- Holds a line sensor under a robot's chassis and keeps room light off it.
- Datum: the floor point under the sensor board's middle; x across the robot, y to the back.
- The board is 110 x 28, its underside 16 above the floor, with holes for 2.9 mm tapping screws at x = ±50. Six sensors hang 7 below it, within 86 x 15.
- The chassis's underside is 90 up, with M4 threads at x = ±74, y = 13. Screws go in from below.
- Castors in front sweep 43 mm circles about x = ±55, y = -65.
- Nothing may hang lower than 5 above the floor.
- Load: the board's few grams, and jolts from 2 mm floor lips. Dust and damp from mopping.
- Three a year.

The piece joins a low frame to two high fixing points and carries next to no load. PA12 powder printing makes it in one, with no tool and no joints.

The frame has the board's own outline, 110 x 28 mm, and hangs 8 mm below it. The sensors hang 7 mm, so its rim shades them and still clears the floor by 8 mm. Its front edge stays 8 mm outside the castors' circles. The 92 x 23 mm opening leaves 2.5 mm long walls, and 9 mm ends that hold the board's screws in 2.3 mm holes.

Two 12 mm posts rise from short side arms to the chassis. Each ends in a lug, 5 mm thick, that reaches back to the M4 thread. With the hole 13 mm behind the post's centre, the screw's head and a straight driver pass beside the post from below.

The model, in build123d:

```python
"""Line hood. It shades the line sensor, which is screwed on top of it, and hangs from the chassis by two posts."""

from build123d import *

CLEAR = {2.5: 2.9, 3: 3.4, 4: 4.5, 5: 5.5, 6: 6.6, 8: 9}  # clearance holes
PILOT = {2.2: 1.7, 2.9: 2.3, 3.5: 2.8}  # for tapping screws in nylon
CHASSIS_Z = 90
LINE_Y, LINE_Z, LINE_HOOD, LINE_LUG, LINE_HOOD_HOLES = -96, 16, 8, 5, [(s * 74, -83) for s in (1, -1)]
LINE_BOARD = ((110, 28), [(s * 50, 0) for s in (1, -1)], {"signal": (28, -9)})
ON, UNDER = (Align.CENTER, Align.CENTER, Align.MIN), (Align.CENTER, Align.CENTER, Align.MAX)


def above(points, z):
    return [Pos(x, y, z) for x, y in points]


def shifted(points, x=0, y=0):
    return [(u + x, v + y) for u, v in points]


def bore(places, d, depth):
    """Holes that run from each place along its -z."""
    with Locations(*places):
        Cylinder(d / 2, depth, align=UNDER, mode=Mode.SUBTRACT)


(long, wide), holes, _ = LINE_BOARD
with BuildPart() as hood:
    with BuildSketch(Plane.XY.offset(LINE_Z)):
        RectangleRounded(long, wide, 3)
        RectangleRounded(long - 18, wide - 5, 2, mode=Mode.SUBTRACT)
    extrude(amount=-LINE_HOOD)
    for x, y in LINE_HOOD_HOLES:
        with Locations((x, 0, CHASSIS_Z)):
            Box(12, y - LINE_Y + 6, LINE_LUG, align=(Align.CENTER, Align.MIN, Align.MAX))
        with Locations((x, 0, LINE_Z - LINE_HOOD)):
            Cylinder(6, CHASSIS_Z - LINE_Z + LINE_HOOD, align=ON)
            Box(abs(x) - long / 2 + 1, 10, LINE_HOOD - 1, align=(Align.MAX if x > 0 else Align.MIN, Align.CENTER, Align.MIN))
    bore(above(holes, LINE_Z), PILOT[2.9], LINE_HOOD)
    bore(above(shifted(LINE_HOOD_HOLES, 0, -LINE_Y), CHASSIS_Z), CLEAR[4], LINE_LUG)

result = hood.part
```
